- Job: the lower half of a disposable Petri dish, holding 20 ml of gel.
- Datum: the bench plane and the dish's axis.
- Size: 85 to 91 mm outside, 13 to 15.8 mm high.
- Own lid: rests on the rim at three points 120° apart, at any rotation, bearing from 42.0 to 44.9 mm radius. Its inner face lies 0.25 mm above the rim; keep 8 mm from gel to that face. Its skirt is 89.7 mm inside at rim level.
- Lid below in a stack: a flat face inside a raised edge, 87.9 mm inside diameter and 0.6 mm high. Sit within 1 mm of centre, lift off without suction and keep the viewing face clear.
- Load: 7 N down on the rim, possibly at one point.
- Clear view over the middle 65 mm.
- At most 9 g; -20 to 60 °C; used once.
- 20 million a year.

The piece must be clear, light and cheap by the million, so it is injection moulded in medical-grade crystal polystyrene. Floor and wall are 0.8 mm thick, which gives 7.9 g; at 1.0 mm it would pass 9 g.

The rim is 88 mm across and the height 14 mm. The gel lies 3.5 mm deep, which leaves 9.3 mm to the lid's face. The wall leans out 3° to release from the mould.

A foot ring 0.6 mm high lifts the viewing face off whatever is below. It is 86.5 mm across, so it has 0.7 mm of play a side inside the raised edge. Five 12 mm gaps let air in as the dish lifts.

The gate sits at 40 mm radius, outside the view, in a dimple 0.15 mm deep. A pad inside keeps the floor 0.8 mm thick at that point. The rim stays plain and square, so a stripper ring can push the piece off.

CAD program (CadQuery, mm):

```python
"""Base."""

from math import radians, tan
import cadquery as cq

WALL = 0.8  # also the thickness of the floor
DRAFT = 3
SLOPE = tan(radians(DRAFT))
RIB_DRAFT = 10  # on ring, gaps and dimple
CORNER_R, ROOT_R = 0.4, 0.2  # inside corners, and root and outer edge of ring
RING_W, RING_H, GAPS, GAP_W = 0.7, 0.6, 5, 12  # foot ring, and the air gaps that break it
DIMPLE_D, PAD_D = 2, 4  # the gate lies in a dimple beside one gap; a pad inside keeps the wall's thickness there
DIMPLE_DEPTH = 0.15  # sinks the gate's scar below the face
BASE_D, BASE_H = 88, 14
BASE_GATE_R = 40
FOOT_R = BASE_D / 2 - BASE_H * SLOPE  # outside: the wall runs on as the foot
diameter = BASE_D
height = BASE_H
ring_r = FOOT_R
gate_r = BASE_GATE_R

rim_r, floor_z = diameter / 2, RING_H + WALL
corner = (rim_r - WALL - (height - floor_z) * SLOPE, floor_z)
root = (ring_r - RING_W - RING_H * tan(radians(RIB_DRAFT)), RING_H)

section = (
    cq.Sketch()
    .polygon(
        [
            (0, RING_H),
            root,
            (ring_r - RING_W, 0),  # ring
            (ring_r, 0),
            (rim_r, height),
            (rim_r - WALL, height),
            corner,
            (0, floor_z),
            (0, RING_H),
        ]
    )
    .vertices(cq.selectors.NearestToPointSelector((*corner, 0)))
    .fillet(CORNER_R)
    .reset()
    .vertices(cq.selectors.NearestToPointSelector((*root, 0)))
    .fillet(ROOT_R)
    .reset()
    .vertices(cq.selectors.NearestToPointSelector((ring_r, 0, 0)))
    .fillet(ROOT_R)
    .reset()
)
part = cq.Workplane("XZ").placeSketch(section).revolve(360, (0, 0, 0), (0, 1, 0))

# air gaps
gap_top = GAP_W / 2 - RING_H * tan(radians(RIB_DRAFT))
gap = (
    cq.Workplane("YZ")
    .polyline([(-GAP_W / 2, 0), (GAP_W / 2, 0), (gap_top, RING_H), (-gap_top, RING_H)])
    .close()
    .extrude(rim_r)
    .edges("|X")
    .edges(">Z")
    .fillet(CORNER_R)
)
for k in range(GAPS):
    part = part.cut(gap.rotate((0, 0, 0), (0, 0, 1), k * 360 / GAPS))

# pad opposite the gate
pad = cq.Solid.makeCone(PAD_D / 2, DIMPLE_D / 2, DIMPLE_DEPTH, cq.Vector(gate_r, 0, floor_z))
part = part.union(cq.Workplane(obj=pad))

# gate dimple
dimple = (
    cq.Workplane("XY", origin=(gate_r, 0, RING_H))
    .circle(DIMPLE_D / 2)
    .extrude(DIMPLE_DEPTH, taper=RIB_DRAFT)
    .faces(">Z")
    .edges()
    .fillet(DIMPLE_DEPTH)
)
result = part.cut(dimple)
```
